The yaw control of a light survey drone fills a cut-out in the rear of a swept fin and swings 25° each way.

Datum: hinge line, which is upright, at the cut-out's lower end.

- Cut-out: 152 mm high; the fin goes on above it.
- Fin section: symmetrical, 14 to 16 mm thick at the hinge and 3 mm at the trailing edge, 47 mm behind it.
- Two pin hinges, 3 mm in diameter, reaching 17 mm back, at 22 and 127 mm up.
- Horn on the left face, 70 mm up: base 13 × 9 mm, from 6.5 to 19.5 mm behind the hinge, seated 4.5 mm off the centre plane. A backing plate sits as far off it on the right, a blunt triangle from 5.5 to 22 mm behind the hinge, 17 mm high in front and 6 mm at the rear; a 9 × 2.8 mm tab joins them.
- Rod force at servo stall: 15 N.
- Tail mass must stay low.
- 2,000 a year.

Every gram at the tail needs several more in the nose, so this is a plain foam moulding with no frame. At 14 to 16 mm thick it is stiff enough over 149 mm of height, and two hinges hold it.

The outer surfaces are the fin's own, so the two blend at rest. I leave 1.5 mm free at top and bottom. The front edge is 3 mm wide, stands 1 mm behind the hinge line and is bevelled by 29° on both sides, just past the 25° throw.

The horn could pull out of bare foam. Recesses on both faces let the horn's base and its backing plate clamp the 9 mm between them, and a slot lets the tab through.

Since the section is symmetrical, the tool parts on the centre plane and both recesses draw straight out. The hinge holes, 3.1 mm across and 17 mm deep, lie in that plane and enter from the front edge, so they are drilled afterwards.

The part in CadQuery (millimetres):

```python
"""Rudder, in the aeroplane's coordinates: x to the nose, y to the left, z up.

The brief's datum, the hinge line at the cut-out's lower end, is at (-737, 0, 113).
"""

import math
import cadquery as cq

GLUE = 0.1  # gap of a glue line
EDGE = 3
FIN = [(-542, 148, -784, 91, 31), (-560, 166, -784, 124, 28), (-600, 211, -784, 190, 23.5), (-636, 251, -784, 244, 18.5), (-659, 277, -784, 275, 15.5),
       (-672, 287.5, -784, 288, 13), (-688, 293, -783.5, 294, 9.5), (-716, 296, -782, 297, 4)]
RUDDER_X, RUDDER_Z, RUDDER_THROW = -737, (113, 265), 25
RUDDER_HINGES = (135, 240)
HINGE_GAP, END_GAP = 1, 1.5  # each side of a hinge line; at a surface's ends
HINGE_D, HINGE_L = 3, 17
RUDDER_HORN_Z = 183
RUDDER_SEAT = 4.5  # horn's seat from the hinge line
HORN_GRIP = 9
HORN_BASE = (-20, -6, 10)  # nominal seat from x to x, width; the horn's base is 0.5 smaller all round
BACKING_PLATE = [(-22, 3, 1.5), (-5.5, 9, 1.5)]  # a blunt triangle: x, half width, corner radius
HORN_TAB, HORN_FOOT = 9, 2.8  # length of the tab that passes through the surface; its thickness and the blade's foot's


def station(rows, x):
    """The row at x, on curves that pass through the given rows and never overshoot them."""
    rates = [[(v - u) / (b[0] - a[0]) for u, v in zip(a, b)] for a, b in zip(rows, rows[1:])]
    slopes = [rates[0], *([2 * p * q / (p + q) if p * q > 0 else 0 for p, q in zip(a, b)] for a, b in zip(rates, rates[1:])), rates[-1]]
    k = min(max(sum(r[0] <= x for r in rows) - 1, 0), len(rows) - 2)
    h = rows[k + 1][0] - rows[k][0]
    t = (x - rows[k][0]) / h
    return [(1 + 2 * t) * (1 - t) ** 2 * a + t * (1 - t) ** 2 * h * p + t * t * (3 - 2 * t) * b + t * t * (t - 1) * h * q for a, b, p, q in zip(rows[k], rows[k + 1], slopes[k], slopes[k + 1])]


def between(rows, count=18):
    """More rows, on smooth curves through the given ones."""
    numbered = [(k, *row) for k, row in enumerate(rows)]
    return [station(numbered, k * (len(rows) - 1) / count)[1:] for k in range(count + 1)]


def tail_half(s, thickness):
    return EDGE / 2 * s + (thickness - EDGE / 3) / 2 * math.sqrt(s) * (1 - s) / 0.385


def fin_foil(row):
    """A symmetric, blunt-edged section from the nose (x0, z0) to the tail (x1, z1)."""
    x0, z0, x1, z1, thickness = row
    points = []
    for k in range(-12, 13):
        s = (k / 12) ** 2
        points.append(cq.Vector(x0 + (x1 - x0) * s, math.copysign(tail_half(s, thickness), k), z0 + (z1 - z0) * s))
    return cq.Wire.assembleEdges([cq.Edge.makeSpline(points, parameters=list(range(25))), cq.Edge.makeLine(points[-1], points[0])])


def surface_nose(x, across, throw):
    """Corners of all that lies behind a hinge line, bevelled both ways for its throw."""
    back = x - HINGE_GAP - 20 * math.tan(math.radians(throw + 2))
    return [(x - HINGE_GAP, across - EDGE / 2), (x - HINGE_GAP, across + EDGE / 2), (back, across + 20), (x - 100, across + 20), (x - 100, across - 20), (back, across - 20)]


fin_skin = cq.Workplane(obj=cq.Solid.makeLoft([fin_foil(r) for r in between(FIN, 3 * len(FIN) - 3)]))

behind_hinge = (
    cq.Workplane("XY", origin=(0, 0, RUDDER_Z[0] + END_GAP))
    .polyline(surface_nose(RUDDER_X, 0, RUDDER_THROW))
    .close()
    .extrude(RUDDER_Z[1] - RUDDER_Z[0] - 2 * END_GAP)
)

# Recesses for a horn's base and its backing plate, and the slot between them.
# Origin on the horn's seat beside the hinge line, z out of the surface.
horn_plane = cq.Plane((RUDDER_X, RUDDER_SEAT, RUDDER_HORN_Z), (1, 0, 0), (0, 1, 0))
rear, front, wide = HORN_BASE
mid = (rear + front) / 2
base_seat = (
    cq.Workplane(horn_plane)
    .center(mid, 0)
    .rect(front - rear + 0.6, wide + 0.6)
    .extrude(12)
    .edges("|Y")
    .fillet(2)
)

(plate_rear, rear_half, corner), (plate_front, front_half, _) = BACKING_PLATE
plate_seat = (
    cq.Workplane(horn_plane)
    .workplane(offset=-HORN_GRIP)
    .polyline([(plate_rear, -rear_half), (plate_front, -front_half), (plate_front, front_half), (plate_rear, rear_half)])
    .close()
    .offset2D(0.3, "intersection")
    .extrude(-12)
    .edges("|Y")
    .fillet(corner + 0.3)
)

tab_slot = (
    cq.Workplane(horn_plane)
    .workplane(offset=1)
    .center(mid, 0)
    .rect(HORN_TAB + 2 * GLUE, HORN_FOOT + 2 * GLUE)
    .extrude(-HORN_GRIP - 2)
)

rudder = fin_skin.intersect(behind_hinge).cut(base_seat).cut(plate_seat).cut(tab_slot)

# Hinge holes with the drill's point
d, depth = HINGE_D + GLUE, HINGE_L + 1
for z in RUDDER_HINGES:
    hole = (
        cq.Workplane("XY", origin=(RUDDER_X, 0, z))
        .polyline([(0, 0), (0, d / 2), (-depth, d / 2), (-depth - 0.3 * d, 0)])
        .close()
        .revolve(360, (0, 0, 0), (1, 0, 0))
    )
    rudder = rudder.cut(hole)

result = rudder
```
